A shaft joins the nose drill of a toy rover to its drive pinion. The hubs of both are moulded to suit the section you choose. Distances run forward from the floor of the pinion's socket, where the shaft ends.
- Pinion: socket 4.4 mm deep; pressed on in the factory.
- Drill: its hub begins at 20.6 mm. A child pushes it on by hand, and it needs at least 12 mm of shaft inside it.
- Bearings: on the pinion's sleeve at 2.6 mm and on the drill's hub at 22 mm.
- Between them the shaft passes a 3.8 mm hole without touching.
- Load: 10 N sideways at the drill's tip, 62 mm forward, from a child's hand.
- It must carry torque without slipping.
- 100,000 a year, for dry rooms and patios; toy safety rules apply to bare metal.

Bending decides this one. The tip is 40 mm ahead of the front bearing, so 10 N gives 400 N mm. A hexagon carries torque without a key or a flat and is sold as drawn bar. At 2.5 mm across flats its section modulus is 1.63 mm³ and the stress about 250 MPa, half of what drawn C45 bears. At 2.0 mm it would be 480 MPa, too close to yield. Across its corners the bar measures 2.9 mm, so it clears the 3.8 mm hole.

It is sawn to 35 mm, which puts 14.4 mm inside the drill. Each end gets a conical lead-in that takes 0.6 mm off the corners, so the bar finds the hexagon in a plastic hub instead of shaving it. Unleaded steel suits a toy, and nickel plating keeps off rust. Nothing else is machined: the hubs' press fits hold it lengthwise.

The model, in build123d:

```python
"""Drill shaft."""

from math import sqrt
from build123d import *

LEAD = 0.3  # the lead-in at each end takes twice this off the corners
BARB = 0.3
HEX_AF = 2.5
DRILL_SHAFT_L = 35.0
NECK_D, NECK_W, NECK_FROM_END = HEX_AF - 2 * BARB, 1.3, 7.75
UP = (0, 0, 1)


def plan(z):
    return Plane.XY.offset(z)


def turned(at, way, profile):
    """A round feature: profile is (radius, distance along way)."""
    face = Face(Wire.make_polygon([(r, 0, h) for r, h in [(0, profile[0][1]), *profile, (0, profile[-1][1])]]))
    return Solid.revolve(face, 360, Axis.Z).moved(Plane(at, z_dir=way).location)


def hexagon(plane, across_flats, at=(0, 0), turn=0):
    with BuildSketch(plane) as sketch:
        with Locations(at):
            RegularPolygon(across_flats / 2, 6, major_radius=False, rotation=turn)
    return sketch.sketch


length = DRILL_SHAFT_L
necked = False

corner = HEX_AF / sqrt(3)
neck = [(corner + LEAD, NECK_FROM_END), (NECK_D / 2, NECK_FROM_END), (NECK_D / 2, NECK_FROM_END + NECK_W), (corner + LEAD, NECK_FROM_END + NECK_W)]
half = [(corner - 2 * LEAD, 0), (corner + LEAD, 3 * LEAD), *neck * necked]
with BuildPart() as bar:
    extrude(hexagon(plan(0), HEX_AF), length)
    add(turned((0, 0, 0), UP, [*half, *[(r, length - z) for r, z in reversed(half)]]), mode=Mode.INTERSECT)

result = bar.part
```
